- Front wall of a router's base, which is also its electronics box. It stands on a board between two side walls whose inner faces are 500 mm apart.
- Datum: middle of its length, underside.
- All four walls are 80 mm high and 20 mm thick. Brackets, motor plates and bed fasten with M5 and M3 at heights 10, 30, 50 and 70 mm and along the top. Their places along the wall are set at assembly.
- Outlet at x = 0, height 50: 38 mm barrel; M3 screws at ±19 mm across and ±20 mm up.
- Stop box, 70 wide and 54 high, at x = −121: a 7.5 mm mains flex enters it through the wall, in a printed plastic liner 1.6 mm thick that covers the top and sides of its opening.
- Display case, 104 wide and 92 high, at x = 120: two ribbon cables pass, 24 mm apart.
- Two motor and switch leads in 6 mm sleeves, at x = 211 and 221, height 10.
- Load: a 0.27 kg motor at each end. The wall must be earthed. Quantity: 1 a year.

Fastenings at a 20 mm pitch, with places settled only at assembly, call for slotted profile. A 20 × 80 section in 6063-T6 has slots at exactly those four heights and one along the top. It needs no tapped holes, and it conducts, so an earth lug with teeth that bite through the anodising can go in any slot.

The bar is sawn to 500 mm and then milled. The outlet gets a 40 mm hole, 1 mm clear round its barrel. Its screws, 20 mm above and below, land in the slots at 30 and 70 mm.

The flex and the ribbons pass through two notches, 56 mm wide and 22 mm high, open at the bottom. The ribbons go through with their plugs on. The 5 mm corner radius suits an ordinary end mill, and box and case hide both notches. Milling leaves bare skins 1.8 mm thick along the top of each notch, which could cut through the insulation of the mains flex. Deburr them, and push the liner into the flex's notch from below before the wall is set on the board; it must not be left out. Two 6 mm holes take the sleeved leads.

The part in CadQuery (millimetres):

```python
"""Front wall."""

import cadquery as cq

SIDES = (-1, 1)
CELL, CORE_D, PROFILE_R, SKIN = 20, 5, 1.5, 1.8
HALF_SLOT = [(3.6, 0), (3.1, 0.5), (3.1, SKIN), (5.5, SKIN), (5.5, 3.4), (2.8, 6.1)]  # across, deep
HALF_VOID = [(2.8, 6.1), (6.2, 2.7), (CELL / 2 - SKIN, 2.7)]
BOARD_T = 16
FRAME_W, WALL_H = 540, 80
INNER = FRAME_W / 2 - CELL
SLOT_Z = [BOARD_T + CELL / 2 + CELL * k for k in range(4)]
NOTCH_H, NOTCH_R = 22, 5
FRONT_NOTCH_W, LEAD_HOLES_X, LEAD_HOLE_D = 56, (211, 221), 6
STOP_X = -121
OUTLET_X = 0
OUTLET_Z = SLOT_Z[2]
OUTLET_BORE = 40
DISPLAY_X = 120

NOTCHES = [(x, FRONT_NOTCH_W, NOTCH_H) for x in (STOP_X, DISPLAY_X)]
WALL_HOLES = [(OUTLET_X, OUTLET_Z - BOARD_T, OUTLET_BORE), *[(x, CELL / 2, LEAD_HOLE_D) for x in LEAD_HOLES_X]]


def profile_section(cells):
    """Section of a slotted profile, 20 wide and 20 high for each cell, about its middle."""
    cores = [(k - (cells - 1) / 2) * CELL for k in range(cells)]
    slot = [*HALF_SLOT, *[(-u, v) for u, v in reversed(HALF_SLOT)]]
    void = [*HALF_VOID, *[(u, -v) for u, v in reversed(HALF_VOID)]]
    void += [(-u, -v) for u, v in void]
    mouths = [cq.Location((0, s * CELL * cells / 2, 0), (0, 0, 1), 90 + s * 90) for s in SIDES]
    mouths += [cq.Location((s * CELL / 2, h, 0), (0, 0, 1), s * 90) for s in SIDES for h in cores]
    return (
        cq.Sketch()
        .rect(CELL, CELL * cells)
        .vertices()
        .fillet(PROFILE_R)
        .reset()
        .push(mouths)
        .polygon([*slot, slot[0]], mode="s")
        .reset()
        .push([(0, h) for h in cores])
        .circle(CORE_D / 2, mode="s")
        .reset()
        .push([(0, h - CELL / 2) for h in cores[1:]])
        .polygon([*void, void[0]], mode="s")
        .reset()
    )


length = 2 * INNER

part = (
    cq.Workplane("YZ", origin=(-length / 2, 0, WALL_H / 2))
    .placeSketch(profile_section(4))
    .extrude(length)
)

for x, width, height in NOTCHES:
    notch = (
        cq.Workplane("XY")
        .box(width, CELL, height, centered=(True, True, False))
        .edges("|Y")
        .edges(">Z")
        .fillet(NOTCH_R)
        .translate((x, 0, 0))
    )
    part = part.cut(notch)

for x, z, d in WALL_HOLES:
    part = part.cut(cq.Workplane("XZ").center(x, z).circle(d / 2).extrude(CELL / 2, both=True))

result = part
```
